The hand feeder of a paste conveyor stands on this piece, and its pinch valve hangs below. Datum: the feed axis and the underside.

Two posts, 8 × 30 mm in section, carry it at ±66 mm. Their tops have M5 threads 19 mm behind the axis and M4 threads 35 mm behind. A 10 mm thick hopper ear lies flat over each M4 position. The hopper covers 164 mm of width, from 38 to 120 mm behind the axis.

The feed head above has M4 threads at ±40 mm across and ±22 mm fore and aft, and two more 24 mm to the right at ±8 mm, which also hold the anvil below. An air cylinder hangs from M4 screws 56 and 70 mm to the left. A 16 mm hose runs down the axis and is already clamped to the head when the head is fitted.

Loads: 200 N up or down on the axis; 120 N between cylinder and anvil, 20 mm below. 5 a year.

Everything here bolts flat against the top or the underside, so a sheet is enough. I laser-cut it from 4 mm 5052, 160 mm wide and 149 mm deep, and countersink two holes afterwards.

The hose's free end could be threaded through a hole, but the head could then not come off while the hose is also fast to the conveyor below. So a 20 mm slot runs in from the front edge to the axis. The head slides in with its hose hanging, with 2 mm to spare on each side. The head is then screwed down across the slot and ties its two sides together.

The two M4 screws behind the posts' M5 screws are countersunk, because the hopper's ears lie over them.

Half of the 200 N goes to each post, 26 mm from the head's screws: 100 × 26 = 2,600 N·mm. If only 60 mm of the depth carries it, the stress is 2,600 / (60 × 4² / 6) = 16 MPa. That is low for 5052-H32, so 4 mm will do. The sheet is tumbled and left bare.

The model, in FreeCAD:

```python
"""Platform. The feed axis is at x = 0, y = 66, the underside at z = 0, and +y runs to the rear."""

import FreeCAD as App
import Part
from FreeCAD import Vector

CLEAR = {3: 3.4, 4: 4.5, 5: 5.5}
COUNTERSINK = {4: 9, 5: 11.2}
PLATE_R = 2
REAR_Y = 85
FEED_Y = 66
POST_XS = (-66, 66)
POST_SPAN = 16
DECK_T = 4
DECK_W = 160
BOSS_D = 58
HEAD_BACK = 38
HEAD_SCREWS = [(x, y) for x in (-40, 40) for y in (-22, 22)]
DECK_SLOT = 20  # the hose goes in from the front, already clamped on its nipple
HOPPER_DEEP = 82
HOPPER_Y = FEED_Y + HEAD_BACK
DECK_Y0, DECK_Y1 = FEED_Y - BOSS_D / 2, HOPPER_Y + HOPPER_DEEP
DOWN_D = 16
CYLINDER_SCREW_XS = (-70, -56)
ANVIL_SCREWS = [(16, y) for y in (-8, 8)]
ANVIL_X = DOWN_D / 2
ANVIL_HOLES = [(ANVIL_X + x, y) for x, y in ANVIL_SCREWS]
DECK_HOLES = {
    "posts": [(x, REAR_Y) for x in POST_XS],
    "post heels": [(x, REAR_Y + POST_SPAN) for x in POST_XS],
    "cylinder": [(x, FEED_Y) for x in CYLINDER_SCREW_XS],
    "head": [(x, FEED_Y + y) for x, y in HEAD_SCREWS],
    "anvil": [(x, FEED_Y + y) for x, y in ANVIL_HOLES],
}


def hole(m, x, y):
    return Part.makeCylinder(CLEAR[m] / 2, DECK_T + 2, Vector(x, y, -1))


def countersunk(m, x, y):
    r, head_r = CLEAR[m] / 2, COUNTERSINK[m] / 2
    sink = head_r - r  # 90 degree head
    cone = Part.makeCone(r, head_r, sink, Vector(x, y, DECK_T - sink))
    return Part.makeCylinder(r, DECK_T, Vector(x, y, 0)).fuse(cone)


def deck_plate():
    plate = Part.makeBox(DECK_W, DECK_Y1 - DECK_Y0, DECK_T, Vector(-DECK_W / 2, DECK_Y0, 0))
    corners = [e for e in plate.Edges if e.BoundBox.ZLength > DECK_T / 2]
    return plate.makeFillet(PLATE_R, corners)


def deck_slot():
    r = DECK_SLOT / 2
    front = DECK_Y0 - r
    a, b = Vector(-r, front, 0), Vector(r, front, 0)
    c, d = Vector(r, FEED_Y, 0), Vector(-r, FEED_Y, 0)
    outline = Part.Wire([
        Part.LineSegment(a, b).toShape(),
        Part.LineSegment(b, c).toShape(),
        Part.Arc(c, Vector(0, FEED_Y + r, 0), d).toShape(),
        Part.LineSegment(d, a).toShape(),
    ])
    return Part.Face(outline).extrude(Vector(0, 0, DECK_T))


cuts = [deck_slot()]
cuts += [hole(5, x, y) for x, y in DECK_HOLES["posts"]]
cuts += [hole(4, x, y) for x, y in DECK_HOLES["anvil"] + DECK_HOLES["head"] + DECK_HOLES["cylinder"]]
cuts += [countersunk(4, x, y) for x, y in DECK_HOLES["post heels"]]

result = deck_plate().cut(cuts).removeSplitter()
Part.show(result)
```
